Design the closed lower end of an oil damper's outer tube; 30,000 are needed a year. Measured upward from the centre of the mounting eye, the tube (40 mm outside, 37 mm bore) starts at 33 mm. The eye is a steel ring, 36 mm outside and 27 mm long, lying across the axis. Inside, a valve stands on six feet, between 25 and 31.8 mm in diameter, whose soles sit at 30 mm; their outer edges are chamfered over the lowest 1 mm, which leaves the soles 29.5 mm across. A 14 mm rivet head hangs down to 28.1 mm. The valve is lowered blind from the tube's far end and must find its place. Spring and damping press on the part with 3,000 N, with blows from an end stop on top, and pull with 1,800 N. It must stay oil-tight at 10 bar, in road salt.

The part joins ring to tube, seals the end and seats a valve that nobody can see going in. I cold head it from C10C wire, which suits 30,000 a year and welds well, then mill the saddle for the eye ring. It is welded to both neighbours and painted.

A 36.7 mm spigot, 3 mm high, centres the tube. Inside it, a funnel narrows from 35.2 to 32 mm. The feet can stray 2.6 mm off centre in the 37 mm bore; their chamfered soles are 29.5 mm across, so the funnel catches them up to 2.85 mm off. They end on a flat ledge at 30 mm with 0.1 mm of play each side.

A 24 mm pocket goes down to 27 mm and clears the rivet by 1.1 mm. The wall between pocket and outer cone stays about 3.6 mm thick. The 22 mm neck bears only 3,000 / 380 mm² = 8 MPa, which leaves ample reserve for blows.

CAD program (OpenSCAD, mm):

```openscad
// Base.

$fn = 96;

EYE_D = 36;
NECK_D = 22;
SADDLE_DEPTH = 4;
TUBE_D = 40;
TUBE_WALL = 1.5;
TUBE_AT = 33;
TUBE_BORE = TUBE_D - 2 * TUBE_WALL;
BASE_D = 42;
BASE_CONE_AT = 22.5;
BASE_RIM_AT = 27;
BASE_RIM_RADIUS = 2.5;
BASE_SPIGOT_D = TUBE_BORE - 0.3;
BASE_SPIGOT_L = 3;
// a funnel leads the base valve to its seat; room for its rivet
LEDGE_D = 32;
LEDGE_AT = 30;
FUNNEL_D = 35.2;
POCKET_D = 24;
POCKET_AT = 27;

function point(c) = [c[0], c[1]];
function unit(v) = v / norm(v);

// The arc of the given radius that rounds corner b between a and c.
function fillet(a, b, c, radius) =
    let (
        u = unit(a - b),
        v = unit(c - b),
        half = acos(u * v) / 2,
        centre = b + unit(u + v) * radius / sin(half),
        from = b + u * radius / tan(half) - centre,
        start = atan2(from[1], from[0]),
        sweep = sign(cross(b - a, c - b)) * (180 - 2 * half),
        steps = ceil($fn * abs(sweep) / 360)
    )
    [for (i = [0 : steps])
        let (angle = start + sweep * i / steps)
        centre + radius * [cos(angle), sin(angle)]];

// Half a section, to be revolved about z: corners are [r, z] or [r, z, radius].
module section(corners) {
    polygon([for (i = [0 : len(corners) - 1])
        each len(corners[i]) == 3
            ? fillet(point(corners[i - 1]), point(corners[i]), point(corners[i + 1]), corners[i][2])
            : [corners[i]]]);
}

// The base as it leaves the header, about the lower eye's centre.
function base_corners(funnel = FUNNEL_D) =
    let (
        neck = NECK_D / 2,
        rim = BASE_D / 2,
        spigot = BASE_SPIGOT_D / 2,
        top = TUBE_AT + BASE_SPIGOT_L,
        start = EYE_D / 2 - SADDLE_DEPTH
    )
    [
        [0, start],
        [neck, start],
        [neck, BASE_CONE_AT, 1],
        [rim - BASE_RIM_RADIUS - 0.5, BASE_RIM_AT],
        [rim, BASE_RIM_AT, BASE_RIM_RADIUS],
        [rim, TUBE_AT, 0.9],
        [spigot, TUBE_AT],
        [spigot, top, 0.3],
        [funnel / 2, top, 0.3],
        [LEDGE_D / 2, TUBE_AT],
        [LEDGE_D / 2, LEDGE_AT],
        [POCKET_D / 2, LEDGE_AT, 0.5],
        [POCKET_D / 2, POCKET_AT, 1],
        [0, POCKET_AT]
    ];

// saddle for the eye ring
module saddle() {
    rotate([0, 90, 0])
        cylinder(d = EYE_D, h = BASE_D, center = true, $fn = 192);
}

difference() {
    rotate_extrude($fn = 192)
        section(base_corners());
    saddle();
}
```
